Two pinions turn this gear from opposite sides, and it turns the chain sheave of a hand hoist, with 1,199 N m at the rated load and four times that before it may break. The pinions have 7 teeth of module 3 at 25° with a profile shift of +0.45 of a module, are 28.8 mm across the tips, stand 44 mm from the gear's axis and must turn 22/7 times as fast as it does. It sits on a 41.85 mm hollow axle with eight flutes of 5 mm radius, centred 23.7 mm from the axis and 38 mm long from the axle's end, where a snap ring of 2.5 mm wire has its middle 3.75 mm from that end; bush flanges and two passing wheels leave 39.1 mm of length, with the wheels 0.8 mm beyond the axle's end. Grease surrounds it, and 6,000 are needed a year.

A ratio of 22/7 with 7-tooth pinions means 22 teeth of module 3. At standard size the pair would stand 43.5 mm apart. The pinion's profile is shifted outward by 0.45 of a module and this gear's inward by 0.28, which brings them to 44 mm with a hob of stock module.

The gear is 38 mm wide, nearly all the length there is, because each pinion pushes with 599.5 N m/33.4 mm = 18 kN. Case-hardened 20MnCr5 gives hard flanks and tough roots.

Keys would cut deep into the axle, so eight broached ribs in the bore fill its shallow flutes. They bear over 32.9 mm, at 1,199,000/(8 × 19.85 × 2.15 × 32.9) = 107 MPa.

The other 5.1 mm is a recess, 47.5 mm across, for the snap ring. The ring opens to 46.9 mm as it slides over the axle, and must then lie below the face, since the wheels pass 0.8 mm away.

The part in CadQuery (millimetres):

```python
"""Load gear."""

from math import acos, cos, degrees, hypot, pi, radians, sin, tan
import cadquery as cq

BUSH_FIT = 0.15
JOURNAL_D = 42
LOAD_GEAR = (3, 22, -0.28, 70.3, 25)
BACKLASH = 0.12
LOAD_GEAR_W = 38
FLUTES, FLUTE_D, FLUTE_ROOT = 8, 10, 18.7
SNAP_WIRE = 2.5
SNAP_EDGE = 3.75
SNAP_ROOM = 47.5
SNAP_RECESS = SNAP_EDGE + SNAP_WIRE / 2 + 0.1


def polar(r, angle):
    return r * cos(radians(angle)), r * sin(radians(angle))


def spur_gear(module, count, shift, tip, pressure, width, thinner=BACKLASH, corner=0.3):
    """An involute gear with a tooth on +x."""
    alpha, pitch = radians(pressure), module * count / 2
    base, root = pitch * cos(alpha), pitch + (shift - 1.25) * module
    half = (module * (pi / 2 + 2 * shift * tan(alpha)) - thinner) / 2 / pitch + tan(alpha) - alpha
    radii = [base + (tip / 2 - base) * f for f in (0, 0.08, 0.3, 0.6, 1)]
    flank = [(r, degrees(half - tan(acos(base / r)) + acos(base / r))) for r in radii]
    foot, step = flank[0][1], 360 / count

    outline = cq.Workplane("XY").moveTo(*polar(root, -foot))
    for at in (k * step for k in range(count)):
        rising = [polar(r, at - a) for r, a in flank]
        falling = [polar(r, at + a) for r, a in reversed(flank)]
        outline = (
            outline.lineTo(*rising[0])
            .spline(rising[1:], includeCurrent=True)
            .threePointArc(polar(tip / 2, at), falling[0])
            .spline(falling[1:], includeCurrent=True)
            .lineTo(*polar(root, at + foot))
            .threePointArc(polar(root, at + step / 2), polar(root, at + step - foot))
        )
    return (
        outline.close()
        .extrude(width)
        .edges("|Z")
        .filter(lambda e: hypot(e.Center().x, e.Center().y) < root + 0.01)
        .fillet(corner * module)
    )


flutes = (
    cq.Workplane("XY")
    .polarArray(FLUTE_ROOT + FLUTE_D / 2, 0, 360, FLUTES)
    .circle((FLUTE_D - BUSH_FIT) / 2)
    .extrude(LOAD_GEAR_W)
)
fluted_bore = (
    cq.Workplane("XY")
    .circle(JOURNAL_D / 2)
    .extrude(LOAD_GEAR_W)
    .cut(flutes)
    .edges("|Z")
    .fillet(0.5)
)
snap_recess = cq.Workplane("XY").circle(SNAP_ROOM / 2).extrude(SNAP_RECESS)

result = spur_gear(*LOAD_GEAR, LOAD_GEAR_W).cut(fluted_bore).cut(snap_recess)
```
